The electronics of a rack unit sit in an open-topped steel box. We need the part that closes its top and front, keeps fingers out and is reliably earthed.

Datum: centre plane x 0; y back from the rack face; z up from the unit's underside.
- Box: top ledges at z 41.9, with M3 threads at (±188.5, 475), (±188.5, 625) and (0, 651.5). Rear face at y 660. Front opening at y 442.5, x ±207, from the floor at z 3 up. Between x -172 and -86 a tongue of the floor runs on forwards to y 417.5.
- Rail roofs lie on both sides at z 41.9 to 43.4, with inner edges at x ±194.6 from y 440 back. Ahead of that the rails leave x ±214.6 free.
- The unit may be 43.7 high, screw heads included.
- A swinging cable arm reaches back to y 438.5.
- Two leads leave forwards at x -122 and -134, 5 above the box floor. Their plugs are already fitted. Each carries a grommet 10 across with a groove 7 in diameter.
- 3,000 a year; 0 to 40 °C.

One sheet with one bend closes both openings. It is 1.5 mm DC01, turret-punched, bent and powder-coated, so it needs no die of its own.

The top is 388.6 wide and lies between the rail roofs with 0.3 a side, flush with them at z 43.4. The front leg stands at y 440 to 441.5, clear of the arm. It widens to x ±207 below the roofs, so it covers the full opening, and ends 0.4 above the box floor. At that width it can't pass between the roofs: before the arm is fitted, the cover is lowered 3 ahead of its place, where the leg clears the front of the roofs by 1.5, and is then pushed back.

The plugs will not pass through a 7 mm hole. The two lead openings are therefore slots, open at the lower edge: the grommets go in from below before the cover is fitted, and the box floor then closes the slots.

Five countersinks keep the M3 heads flush. They are 0.6 wider than the heads and stay free of paint, so a countersunk toothed washer in each bites bare steel and earths the cover.

The part in CadQuery (millimetres):

```python
"""Cover."""

import cadquery as cq

SIDES = (1, -1)  # right, left
BEND_R = 1
SUNK = {3: (3.4, 4.8), 4: (4.3, 6.4)}  # hole and head of the undercut countersunk screws
TOOTHED = 0.6  # a countersink is so much wider where a toothed washer lies in it, on bare steel
RAIL_X, RAIL_L, RAIL_H, RAIL_T = 224.6, 660, 43.4, 1.5
ROOF_Z = RAIL_H - RAIL_T
ROOF_W = 30
ROOF_Y = 440
BOX_T = 1.5
BOX_X = 207
BOX_Z = RAIL_T
BOX_FLOOR_Z = BOX_Z + BOX_T
COVER_X = RAIL_X - ROOF_W - 0.3
COVER_SCREWS = [(s * 188.5, y) for s in SIDES for y in (475, 625)] + [(0, RAIL_L - 8.5)]
GROMMET_D, GROMMET_R = 7, 5
COVER_GROMMETS = [(x, BOX_FLOOR_Z + GROMMET_R) for x in (-122, -134)]  # video, keyboard

edge_z = BOX_FLOOR_Z + 0.4
bend_z = RAIL_H - BEND_R - BOX_T

# roof and front flange, bent from one sheet
cover = (
    cq.Workplane("YZ")
    .polyline([
        (ROOF_Y, edge_z),
        (ROOF_Y, RAIL_H),
        (RAIL_L, RAIL_H),
        (RAIL_L, ROOF_Z),
        (ROOF_Y + BOX_T, ROOF_Z),
        (ROOF_Y + BOX_T, edge_z),
    ])
    .close()
    .extrude(COVER_X, both=True)
    .edges(cq.selectors.NearestToPointSelector((0, ROOF_Y, RAIL_H)))
    .fillet(BEND_R + BOX_T)
    .edges(cq.selectors.NearestToPointSelector((0, ROOF_Y + BOX_T, ROOF_Z)))
    .fillet(BEND_R)
)

# the flange is longer than the bend, to close the corners
flange = cq.Workplane("XY", origin=(0, ROOF_Y, edge_z)).box(
    2 * BOX_X, BOX_T, bend_z - edge_z, centered=(True, False, False)
)
cover = cover.union(flange)

# slots through the flange, open to its edge
grommet_slots = (
    cq.Workplane("XZ", origin=(0, ROOF_Y, 0))
    .pushPoints([(x, z - GROMMET_R) for x, z in COVER_GROMMETS])
    .slot2D(2 * GROMMET_R + GROMMET_D, GROMMET_D, 90)
    .extrude(2, both=True)
)
cover = cover.cut(grommet_slots)

hole, head = SUNK[3]
cover = (
    cover.copyWorkplane(cq.Workplane("XY", origin=(0, 0, RAIL_H)))
    .pushPoints(COVER_SCREWS)
    .cskHole(hole + TOOTHED, head + TOOTHED, 90)
)

result = cover
```
